We hang a bought power supply upside down under the deck of a bench instrument, and its fixing holes do not match the studs there. Your part joins the two.

All positions are from the supply's centre. The supply is 82 mm (x) by 99 mm (y) and weighs 230 g. Its base has four M3 threads at x ±31, y ±37, and a screw may go in no deeper than 2 mm. The deck has four M3 studs at x ±31, y ±56, with spacers that leave 9 mm free above your part. Nuts go on from below, beside the supply. In x, keep within 90 mm, as wires pass there.

It stays dry and still, apart from being carried about. Yearly need: 120.

The two hole patterns share the same x, so a flat plate does the job: 82 × 124 mm with 4 mm corners. It is as wide as the supply and runs 6 mm past the studs.

The load is only 0.23 × 9.81 = 2.3 N, so strength does not set the thickness; the screws do. An M3 × 4 screw with a single 0.5 mm washer passes 1.5 mm of plate and enters the supply by 4 − 0.5 − 1.5 = 2.0 mm, exactly the limit. That leaves nothing for tolerance: the screw may be 0.24 mm over length, and would then go in 2.24 mm, which is too deep. So each screw gets a second washer: 4 − 2 × 0.5 − 1.5 = 1.5 mm, or 1.74 mm with the longest screw. Three turns of thread are ample for this load. A thinner plate would use up that margin.

I cut it from 1.5 mm stainless 304 by laser, with no bends, and tumble off the burrs. All eight holes are 3.4 mm, which gives the welded studs some freedom. The stud holes lie 6.5 mm beyond the supply's ends, so the nuts can be reached.

The model, in FreeCAD:

```python
"""Supply plate."""

import FreeCAD as App
import Part
from FreeCAD import Vector

CLEAR = {2: 2.4, 3: 3.4, 4: 4.5, 5: 5.5}  # clearance holes by thread
SHEET = 1.5  # the plate's thickness; with two 0.5 washers, an M3 x 4 screw goes 1.5 into the supply
SUPPLY_HOLES = [(u, v) for u in (-31, 31) for v in (-37, 37)]
SUPPLY_PLATE, SUPPLY_EARS = (82, 124), [(u, v) for u in (-31, 31) for v in (-56, 56)]

width, height = SUPPLY_PLATE
plate = Part.makeBox(width, height, SHEET, Vector(-width / 2, -height / 2, 0))
plate = plate.makeFillet(4, [e for e in plate.Edges if e.BoundBox.ZLength > SHEET / 2])
holes = [Part.makeCylinder(CLEAR[3] / 2, SHEET + 2, Vector(u, v, -1)) for u, v in SUPPLY_HOLES + SUPPLY_EARS]
plate = plate.cut(holes)

result = plate
Part.show(result)
```
